Intermediate gear of a small two-stage reducer. Datum: its own axis as Z.

- It runs on a fixed 2 mm steel pin, between faces at z = -6 and z = 10.
- Input: an acetal worm, single start, module 0.5, pitch diameter 6 mm, crossing at right angles 12 mm away at z = -4.
- Output: an acetal gear of 40 teeth, module 0.6, 20 degrees, profile shift -0.35, centred 14.4 mm away, between z = 4.7 and 9.2. In an overload it backs off 0.6 mm toward -Z.
- A spring 7.6 mm across surrounds the output gear's axis below that gear.
- Speed 400 rpm. The output gear takes at most 0.24 N m, when an overload clutch slips dry.
- Greased, in a closed box. 100,000 a year.

The centre distances fix the teeth: 36 for the worm and 8 for the output gear. One nylon moulding carries both, so no joint has to pass the torque, and nylon on acetal avoids running like on like.

At slip the pinion tooth sees 0.24 N m / 12 mm = 20 N, about 25 MPa at its root. Its profile is shifted out by 0.35 module, which thickens the root and reduces undercut. The pinion's teeth start at z = 3.5, so the output gear can back off 0.6 mm and still miss the shank below.

The wheel is 3.5 mm wide with straight teeth, and the backlash takes up the worm's small lead. A 1.5 mm recess lightens its upper side. At 19 mm across it passes the spring with 1.1 mm to spare. The bore is 2.15 mm, and the gear is 15.5 mm long, which leaves 0.25 mm at each end.

CAD program (CadQuery, mm):

```python
"""Compound gear. Worm wheel and pinion in one. The wheel's teeth are straight; the backlash takes up the worm's lead."""

import math
import cadquery as cq

SLIP = 0.15
END_PLAY = 0.25
WALL = 1.6
DRAFT = 1
LEAD_IN = 0.4
WORM_MODULE = 0.5
WHEEL_TEETH = 36
WHEEL_FACE = 3.5
MODULE = 0.6
PINION_TEETH = 8
GEAR_TEETH = 40
SHIFT = 0.35
PRESSURE_ANGLE, BACKLASH = 20, 0.07  # each wheel's teeth are so much thinner
GEAR_Z = 4.7
GEAR_CENTRES = MODULE * (PINION_TEETH + GEAR_TEETH) / 2
PIN_D = 2
PIN_Y = 4
PIN_AT = (-math.sqrt(GEAR_CENTRES**2 - PIN_Y**2), PIN_Y)
CLUTCH_LIFT = 0.6
JOINT_Z = -4  # height of the worm's axis; the wheel is centred on it
LID_Z = 10


def polar(radius, angle):
    return radius * math.cos(math.radians(angle)), radius * math.sin(math.radians(angle))


def lean(depth, draft=DRAFT):
    return abs(depth) * math.tan(math.radians(draft))


def turned(*profile):
    """A solid of revolution about Z, from (radius, z) points."""
    return cq.Workplane("XZ").polyline(profile).close().revolve(360, (0, 0), (0, 1))


def gear_outline(module, teeth, z, shift=0.0, backlash=BACKLASH):
    """Involute teeth at height z, the first one on +X."""
    pressure = math.radians(PRESSURE_ANGLE)
    pitch = module * teeth / 2
    base, tip, root = pitch * math.cos(pressure), pitch + module * (1 + shift), pitch - module * (1.25 - shift)
    involute = lambda angle: math.tan(angle) - angle
    half = (math.pi / 2 + 2 * shift * math.tan(pressure) - backlash / module) / teeth + involute(pressure)
    half_at = lambda r: math.degrees(half - involute(math.acos(min(base / r, 1))))
    while math.radians(half_at(tip)) * tip < 0.15 * module:  # keeps a land on the tip
        tip -= 0.02 * module
    radii = [base + (tip - base) * share for share in (0, 0.12, 0.4, 0.7, 1)]
    step = 360 / teeth
    outline = cq.Workplane("XY", origin=(0, 0, z)).moveTo(*polar(root, -half_at(base)))
    for k in range(teeth):
        mid = k * step
        outline = (
            outline.lineTo(*polar(base, mid - half_at(base)))
            .spline([polar(r, mid - half_at(r)) for r in radii[1:]], includeCurrent=True)
            .threePointArc(polar(tip, mid), polar(tip, mid + half_at(tip)))
            .spline([polar(r, mid + half_at(r)) for r in radii[-2::-1]], includeCurrent=True)
            .lineTo(*polar(root, mid + half_at(base)))
            .threePointArc(polar(root, mid + step / 2), polar(root, mid + step - half_at(base)))
        )
    return outline.close()


PIN_ANGLE = math.degrees(math.atan2(PIN_AT[1], PIN_AT[0]))
WHEEL_Z = (JOINT_Z - WHEEL_FACE / 2, JOINT_Z + WHEEL_FACE / 2)
COMPOUND_Z = (WHEEL_Z[0], LID_Z - END_PLAY)

shank_d, shank_z = MODULE * (PINION_TEETH + 2 + 2 * SHIFT) + 0.2, GEAR_Z - CLUTCH_LIFT - 0.6
floor_z = WHEEL_Z[1] - 1.5
recess_r = WORM_MODULE * (WHEEL_TEETH - 2.5) / 2 - WALL
bore_r = (PIN_D + SLIP) / 2
lead_in = LEAD_IN - 0.01

wheel = (
    gear_outline(WORM_MODULE, WHEEL_TEETH, WHEEL_Z[0])
    .extrude(WHEEL_FACE)
    .rotate((0, 0, 0), (0, 0, 1), 180 / WHEEL_TEETH)
)
recess = turned(
    (0, floor_z),
    (recess_r, floor_z),
    (recess_r + lean(1.5, 2 * DRAFT), WHEEL_Z[1]),
    (0, WHEEL_Z[1]),
)
shank = turned(
    (0, floor_z),
    (shank_d / 2 + lean(shank_z - floor_z), floor_z),
    (shank_d / 2, shank_z),
    (0, shank_z),
)
pinion = (
    gear_outline(MODULE, PINION_TEETH, shank_z, SHIFT)
    .extrude(COMPOUND_Z[1] - shank_z)
    .rotate((0, 0, 0), (0, 0, 1), PIN_ANGLE + 180)
)
bore = turned(
    (0, COMPOUND_Z[0]),
    (bore_r + lead_in, COMPOUND_Z[0]),
    (bore_r, COMPOUND_Z[0] + lead_in),
    (bore_r, COMPOUND_Z[1]),
    (0, COMPOUND_Z[1]),
)

result = wheel.cut(recess).union(shank).union(pinion).cut(bore)
```
